- Last shaft of a window robot's disc drive: it takes torque from a gear, carries the disc and bears the robot's weight.
- Heights from the glass, along the shaft's axis.
- Two ball bearings, 8 x 16 x 5 mm, at z = 16 to 21 and 35 to 40.
- Gear between them from z = 22 to 28; bore 10.1 mm with two flats 8.7 apart; held above by a DIN 471 circlip for 10 mm (groove 9.6 mm across, 1.1 wide).
- Disc hub from z = 7.4 to 14.5; square bore 6.05 mm, corners at 8.15 mm. An M3 x 8 screw with a 0.8 mm washer clamps it from below.
- 2.1 N m both ways, 13 N sideways at the glass, 34 N along the axis, 119 N from the gear's teeth.
- The lower end gets wet.
- 100,000 a year.

Both bearings and the gear must run true to each other, so all round seats are turned in one chucking. The square and the flats are milled afterwards. Stainless 303 cuts freely and stands the wet lower end.

The shaft is 8 mm in the bearings and 10 mm between them, so the thicker middle gives each bearing a shoulder and takes thrust both ways. Flats 8.6 mm apart drive the gear. They stop at z = 22, which leaves a full collar for the gear to rest on, under the circlip.

The lower end is a 6 mm square up to z = 14.5, where the remaining shoulder stops the hub. It is the weakest section: 2.1 N m gives about 50 MPa in torsion. The shaft ends at z = 8, short of the hub's face, so the screw clamps the hub. The M3 thread is 8 mm deep, and the screw uses 6.6 of it.

The part in CadQuery (millimetres):

```python
"""Output shaft."""

import cadquery as cq

SHAFT_END = 8
BEARING_BORE = 8
BEARING_WIDE = 5
LOW_BEARING = 16
HIGH_BEARING = 35
SHAFT_COLLAR, GEAR_FLATS, SQUARE, SQUARE_TO = 10, 8.6, 6, 14.5
CLIP_Z, CLIP_GROOVE, CLIP_SLOT = 28.05, 9.6, 1.1  # DIN 471 10 x 1
OUTPUT_Z = (22, 28)


def turned(points):
    """Revolves an outline of (radius, height) about the upright axis."""
    return cq.Workplane("XZ").polyline(points).close().revolve(360, (0, 0), (0, 1))


SHAFT_TOP, SHAFT_THREAD, SHAFT_DRILLED = HIGH_BEARING + BEARING_WIDE, 8, 10

seat, collar, low = BEARING_BORE / 2, SHAFT_COLLAR / 2, LOW_BEARING + BEARING_WIDE
shaft = turned([
    (0, SHAFT_END),
    (seat - 0.4, SHAFT_END),
    (seat, SHAFT_END + 0.4),
    (seat, low),
    (collar, low),
    (collar, HIGH_BEARING - 0.4),
    (collar - 0.4, HIGH_BEARING),
    (seat, HIGH_BEARING),
    (seat, SHAFT_TOP - 0.4),
    (seat - 0.4, SHAFT_TOP),
    (0, SHAFT_TOP),
])

square = (
    cq.Workplane("XY", origin=(0, 0, SHAFT_END))
    .rect(12, 12)
    .rect(SQUARE, SQUARE)
    .extrude(SQUARE_TO - SHAFT_END)
)
flats = (
    cq.Workplane("XY", origin=(0, 0, OUTPUT_Z[0]))
    .pushPoints([(0, s * (GEAR_FLATS / 2 + 2)) for s in (1, -1)])
    .rect(12, 4)
    .extrude(HIGH_BEARING - OUTPUT_Z[0])
)
clip = (
    cq.Workplane("XY", origin=(0, 0, CLIP_Z))
    .circle(12 / 2)
    .circle(CLIP_GROOVE / 2)
    .extrude(CLIP_SLOT)
)
thread = turned([
    (0, SHAFT_END),
    (1.5, SHAFT_END),
    (1.5, SHAFT_END + SHAFT_THREAD),
    (1.25, SHAFT_END + SHAFT_THREAD),
    (1.25, SHAFT_END + SHAFT_DRILLED),
    (0, SHAFT_END + SHAFT_DRILLED + 0.75),
])  # M3

result = shaft.cut(square).cut(flats).cut(clip).cut(thread)
```
